- Closes a split hose holder on a subsea saw and presses three hoses into it.
- Datum: the split plane, at the middle of the holder's width. The holder's upper edge is acetal, 190 mm wide and 20 mm thick, with half-round seats.
- Hoses, centred on the split: 21 mm across at −52 mm, 36 mm at −5 and 36 mm at +48. They should be squeezed by about 0.5 mm.
- Four of the 12 caps a year close a holder with thinner hoses in the same seats: 17 mm at −52 mm, 17 mm at −5, and two of 10 mm at +42 and +56.
- Two M8 threads, 23 mm deep, are in the holder's edge at ±80 mm. M8 × 60 socket screws are to be used.
- The hoses tug at it whenever the saw's head moves.
- It comes off on deck whenever a hose is changed.
- Seawater; 12 a year.

Only two screws, 160 mm apart, hold down three hoses, so the cap has to be a stiff beam. Steel does that, and it doesn't creep under the screw heads as a plastic cap would. The holder's acetal threads still creep, so the screws are retightened before each dive.

The cap is laser-cut from 20 mm S355, as thick as the holder, and painted. Its half-round openings are 20.5 and 35.5 mm across, which gives the 21 and 36 mm hoses the 0.5 mm squeeze. Bare, the thinner hoses on four of the holders would not be gripped: a 17 mm hose has 3.5 mm of play in the small opening and 18.5 mm in a large one. So they lie in split sleeves of nitrile rubber, 20 mm long, 21 and 36 mm outside and bored to the hoses' own sizes. The last has two bores for the 10 mm lines, one 6 mm inward of its middle and one 8 mm outward. Sleeve and hose together are then squeezed by the same 0.5 mm.

It is 40 mm high. Over the large hoses 22 mm of steel remain, and a 60 mm screw then reaches 20 mm into the 23 mm thread without bottoming.

The screw holes run through the full height, from edge to edge, so they are drilled after cutting. At 9 mm they leave the screws 1 mm of play. The two upper corners are rounded to 8 mm so that they don't snag neighbouring lines.

Sharp edges on the openings would cut into the hoses as they tug. They are rounded to 2 mm on both faces before the cap is painted, which leaves 16 mm of width to grip.

The part in FreeCAD (millimetres):

```python
"""Cleat cap."""

import FreeCAD as App
import Part
from FreeCAD import Vector

CLEAR = {4: 4.5, 5: 5.5, 6: 6.6, 8: 9, 10: 11, 12: 13.5, 16: 17.5, 20: 22}
DRAIN_HOSE_D = 21
BLADE_HOSE_D = 36
CLEAT_W = 190
CLEAT_T = 20
CLEAT_HOLES = [(-52, DRAIN_HOSE_D), (-5, BLADE_HOSE_D), (48, BLADE_HOSE_D)]  # thinner hoses lie in split rubber sleeves
CLEAT_GRIP = 0.5
CLEAT_CAP_H = 40
CLEAT_EDGE_R = 2  # keeps the openings from cutting into the hoses
CLEAT_SCREWS_X = (-80, 80)

cap = Part.makeBox(CLEAT_W, CLEAT_CAP_H, CLEAT_T, Vector(-CLEAT_W / 2, 0, 0))
upper_corners = [
    e for e in cap.Edges
    if abs(e.CenterOfMass.y - CLEAT_CAP_H) < 1e-6 and abs(e.CenterOfMass.z - CLEAT_T / 2) < 1e-6
]
cap = cap.makeFillet(8, upper_corners)

cap = cap.cut([
    Part.makeCylinder((d - CLEAT_GRIP) / 2, CLEAT_T + 2, Vector(x, 0, -1))
    for x, d in CLEAT_HOLES
])

# the openings' edges only; the upper corners' arcs are smaller
openings = [
    e for e in cap.Edges
    if isinstance(e.Curve, Part.Circle) and e.Curve.Radius > DRAIN_HOSE_D / 2 - 1
]
cap = cap.makeFillet(CLEAT_EDGE_R, openings)

cap = cap.cut([
    Part.makeCylinder(CLEAR[8] / 2, CLEAT_CAP_H + 2, Vector(x, -1, CLEAT_T / 2), Vector(0, 1, 0))
    for x in CLEAT_SCREWS_X
])

result = cap
Part.show(result)
```
